Across the inside of a forestry head's saw door runs a member that carries a limbing knife's push of 57 kN to the door's two sides. The push enters at two brackets 185 mm to each side of the centre, toward the head and 150 mm below the member's middle; the end supports are plates whose facing sides lie 417 mm to the left and 417.5 mm to the right of the centre. Behind the door plate's inner face, a swinging saw leaves 109 mm of depth; 40 are needed a year, for outdoor work with heavy shocks.

The push bends the member and also twists it, because it acts 150 mm below the middle. An open channel would be weak in twist, so I take a square hollow section of S355, 100 × 100 × 10 mm, sawn to 834.5 mm to fit between the end plates.

Each end carries 28.5 kN. Over the 232 mm from end to bracket that is 6.6 kN m, or about 76 MPa. The twist is 57 kN × 150 mm, half to each end, and gives about 27 MPa of shear. Together that is some 90 MPa, which leaves room for shocks and for the welds.

The saw sets the depth: 100 mm leaves 9 mm to it, and a 120 mm section would be struck. The 20 mm outer corners come with the stock, and the brackets have to follow them.

The part in FreeCAD (millimetres):

```python
"""Door beam. Its middle line is the z axis; z = 0 is its left end, 417 mm left of the door's centre."""

import FreeCAD as App
import Part
from FreeCAD import Vector

MID = -25  # y of the arms' middle plane; the stations below are measured from it, both ways
END_PLATE = (525, 555)
REAR = MID + END_PLATE[1]
BOX_END = 730
BOX_SPLIT = -440
SKIN = 8
DOOR_BOLT = (400, 1215)
DOOR_POST = (35, 8, BOX_END - SKIN - REAR)  # tube round the door's bolt, and behind its lower hinge
BEAM = 100
BEAM_WALL = 10
DOOR_RIB_T = 15
BEAM_X = (BOX_SPLIT + 8 + DOOR_RIB_T, DOOR_BOLT[0] + DOOR_POST[0] / 2)


def rounded_bar(width, radius, length):
    bar = Part.makeBox(width, width, length, Vector(-width / 2, -width / 2, 0))
    return bar.makeFillet(radius, [e for e in bar.Edges if e.BoundBox.ZLength > length / 2])


length = BEAM_X[1] - BEAM_X[0]
outer = rounded_bar(BEAM, 2 * BEAM_WALL, length)
inner = rounded_bar(BEAM - 2 * BEAM_WALL, BEAM_WALL, length)

result = outer.cut(inner)
Part.show(result)
```
